Spray from two rotating brushes must not be thrown in under the front of a roof washing robot's hood, which is 540 mm wide; ten splash guards are needed a year, for sun and rain. With y rearward and z up from the glass under the front axle, the hood ends in a lip that starts at y −145, z 208.5 and slopes forward and down at 25 degrees for 22 mm, with M5 screws 12 mm down it at x ±104 and ±214. Behind the guard turn tyres of 148 mm radius, centred at y 0, z 148, and soft bristles, which reach in under it from the front as far as the tyres, rise and brush against its lower edge whenever the brushes are lifted.

The guard has to hold its shape between bristles and tyres, which a hanging rubber sheet would not. I use 3 mm ASA, a plastic that stands sunlight, cut flat and bent hot over a simple form.

It lies on the lip, follows its slope to y −171.5 and turns straight down at a 6 mm inner radius. At axle height this leaves about 17 mm in front of the tyres. From about z 173 it curves back under the hood at a wide 100 mm radius and ends at z 111, still clear of the tread. The curve sets the lower edge back to y −152, where the raised bristles hang lower, so it bends them less. They still drag over this edge, and a square one would wear them, so its front corner is rounded to 1 mm when the sheet is cut.

It spans the hood's full 540 mm. Four 5.5 mm holes take the lip's screws, so a cracked guard is changed from outside.

The part in build123d (millimetres):

```python
"""Flap. A grey plastic apron, bent hot over a form: down from the lip, and back in under the hood."""

import math
from build123d import *

def sin(degrees):
    return math.sin(math.radians(degrees))


def cos(degrees):
    return math.cos(math.radians(degrees))


CLEAR = {3: 3.4, 4: 4.5, 5: 5.5, 6: 6.6, 8: 9, 10: 11, 16: 17.5}  # clearance holes
HOOD_X = 270
HOOD_FRONT = -145
LIP_Z = 208.5
LIP_SLOPE = 25
LIP_HOLE = 12
LIP_SCREW_X = (-214, -104, 104, 214)
FLAP_T, FLAP_Y, FLAP_KNEE, FLAP_END = 3, -171.5, 148, (-152, 111)
X = Vector(1, 0, 0)
DOWN = (Align.CENTER, Align.CENTER, Align.MAX)
CUT = Mode.SUBTRACT


def sunk(places, depth):
    """The same places, further down their own z."""
    return [p * Pos(0, 0, -depth) for p in places]


def drill(places, d, depth, point=False):
    """Holes down the z of each place; a blind one ends in the drill's point."""
    with Locations(*places):
        Cylinder(d / 2, depth, align=DOWN, mode=CUT)
    if point:
        with Locations(*sunk(places, depth)):
            Cone(0, d / 2, 0.3 * d, align=DOWN, mode=CUT)


def folded(t, r, *outlines):
    """A bent sheet, t thick, from the outlines of its faces as they would meet in sharp corners. The first runs anticlockwise
    as seen from outside, with the metal behind it. Each further one shares an edge with an earlier one, and is bent from it at the inner radius r (one, or one a bend)."""
    def sides(face):
        return list(zip(face, face[1:] + face[:1]))

    def normal(face):
        return sum((a.cross(b) for a, b in sides(face)), Vector()).normalized()

    def set_back(face, origin, inward):
        kept = []
        for a, b in sides(face):
            u, v = (a - origin).dot(inward), (b - origin).dot(inward)
            kept += [a] * (u > -1e-6) + ([a + (b - a) * (u / (u - v))] if u * v < -1e-6 else [])
        return kept

    faces = [[Vector(p) for p in outline] for outline in outlines]
    flats, bends = [faces[0]], []
    for k, radius in enumerate(r if isinstance(r, tuple) else [r] * (len(faces) - 1), 1):
        j, a, b, c, d = next((j, a, b, c, d) for j in range(k) for a, b in sides(faces[j]) for c, d in sides(faces[k])
                             if all((p - a).cross((b - a).normalized()).length < 1e-4 for p in (c, d)) and ((c + d) / 2 - a).dot((c + d) / 2 - b) < 0)
        along = (b - a).normalized()
        if (d - c).dot(along) > 0:
            faces[k].reverse()
        old, new = normal(faces[j]), normal(faces[k])
        angle, convex = old.get_angle(new), along.cross(new).dot(old) < 0
        back = (radius + t * convex) * sin(angle / 2) / cos(angle / 2)
        start, end = a + old.cross(along) * back, a + along.cross(new) * back
        flats[j] = set_back(flats[j], start, old.cross(along))
        flats.append(set_back(faces[k], end, along.cross(new)))
        bends.append((j, k, start, end, along, old, angle if convex else -angle, start + old * (-radius - t if convex else radius)))
    solids = [Solid.extrude(Face(Wire.make_polygon(flat)), normal(flat) * -t) for flat in flats]
    for j, k, start, end, along, old, angle, centre in bends:
        spans = [[(p - o).dot(along) for p in flats[i] if (p - o).cross(along).length < 1e-4] for i, o in ((j, start), (k, end))]
        a, b = start + along * max(map(min, spans)), start + along * min(map(max, spans))
        solids.append(Solid.revolve(Face(Wire.make_polygon([a, b, b - old * t, a - old * t])), abs(angle), Axis(centre, along * math.copysign(1, angle))))
    return solids[0].fuse(*solids[1:]).clean()


def strips(x0, x1, *corners):
    """The faces of a section that runs from x0 to x1, through corners (y, z)."""
    return [[(x0, *a), (x1, *a), (x1, *b), (x0, *b)] for a, b in zip(corners, corners[1:])]


LIP = Plane((0, HOOD_FRONT, LIP_Z), x_dir=X, z_dir=(0, -sin(LIP_SLOPE), cos(LIP_SLOPE)))
LIP_HOLES = [LIP.location * Pos(x, -LIP_HOLE, 0) for x in LIP_SCREW_X]

start = LIP.from_local_coords((0, -2, FLAP_T))
brow = (FLAP_Y, start.Z - (start.Y - FLAP_Y) * sin(LIP_SLOPE) / cos(LIP_SLOPE))
with BuildPart() as flap:
    add(folded(FLAP_T, (6, 100), *strips(HOOD_X, -HOOD_X, (start.Y, start.Z), brow, (FLAP_Y, FLAP_KNEE), FLAP_END)))
    drill(sunk(LIP_HOLES, -FLAP_T), CLEAR[5], FLAP_T)
    fillet(flap.edges().group_by(Axis.Z)[0], 1)  # the lower edge's front corner, over which the raised bristles drag

result = flap.part
```
